Cloth bands on a walking aid creep round the calf as the knee bends through 95 degrees. A lining at the back of each band should stop that; 400 a year, one shape for both legs.

The band's inside has a radius of 61. At the back it runs from 31 to 109 mm below the knee's axis; toward the inner side its lower edge drops to 164. It opens at a seam 115 degrees from the front toward the outer side, with a gap of 2 mm, and the lining must leave that seam free. The band presses it onto trousers, and sweat gets in. Other straps take the motor's pull, so the lining only has to resist creep.

Creep is a matter of friction, so the liner is a patch of foam 2 mm thick, sewn inside the band. More thickness would only take up room on the leg. The foam is closed-cell EPDM rubber, which grips cloth and doesn't soak up sweat as open cells would. Neoprene would do as well on the leg, but it contains chlorine and gives off hydrogen chloride under the laser.

It is 120 wide and sits centred at the back. At a radius of 60 that covers 57 degrees to each side, from 123 degrees on. The seam at 115 degrees stays about 7 mm clear. The patch is symmetrical, so the same one fits the mirrored band on the other leg.

It is 60 high in a band of 78, which leaves 9 mm of plain cloth above and at least 9 below. The corners have a radius of 10, because square ones would peel first when the trousers drag over them.

It is cut flat by laser and takes the band's curve when it is sewn in, so a change of size needs no new tool.

The model, in CadQuery:

```python
"""Grip liner. Foam that keeps the calf band from slipping.
z runs up the band's axis from the liner's mid-height, 70 below the knee's axis; +y is the back of the leg"""

import math
import cadquery as cq

KNEE_R = 61
LINER_T = 2
LINER_H = 60


def polar(r, degrees):
    return (r * math.cos(math.radians(degrees)), r * math.sin(math.radians(degrees)))


def patch(r, width, height, corner):
    """A rounded patch that is rolled to the radius r about z, its middle on +y."""
    half, round_ = width / 2 / r, corner / r
    wires = []
    for d in (r / 2, 2 * r):
        outline = cq.Workplane("XZ", origin=(0, d, 0))
        for sx, sz, start in ((1, 1, 0), (-1, 1, 90), (-1, -1, 180), (1, -1, 270)):
            arc = [
                (
                    d * math.tan(sx * (half - round_) + polar(round_, a)[0]),
                    sz * (height / 2 - corner) + polar(corner, a)[1],
                )
                for a in range(start, start + 91, 15)
            ]
            if start > 0:
                outline = outline.lineTo(*arc[0])
            outline = outline.spline(arc, parameters=list(range(7)))
        wires.append(outline.close().val())
    return cq.Workplane(obj=cq.Solid.makeLoft(wires, True))


r = KNEE_R - LINER_T
t = LINER_T
width = 120
height = LINER_H
corner = 10

sleeve = cq.Workplane("XY").circle(r + t).circle(r).extrude(height, both=True)

result = sleeve.intersect(patch(r + t / 2, width, height, corner))
```
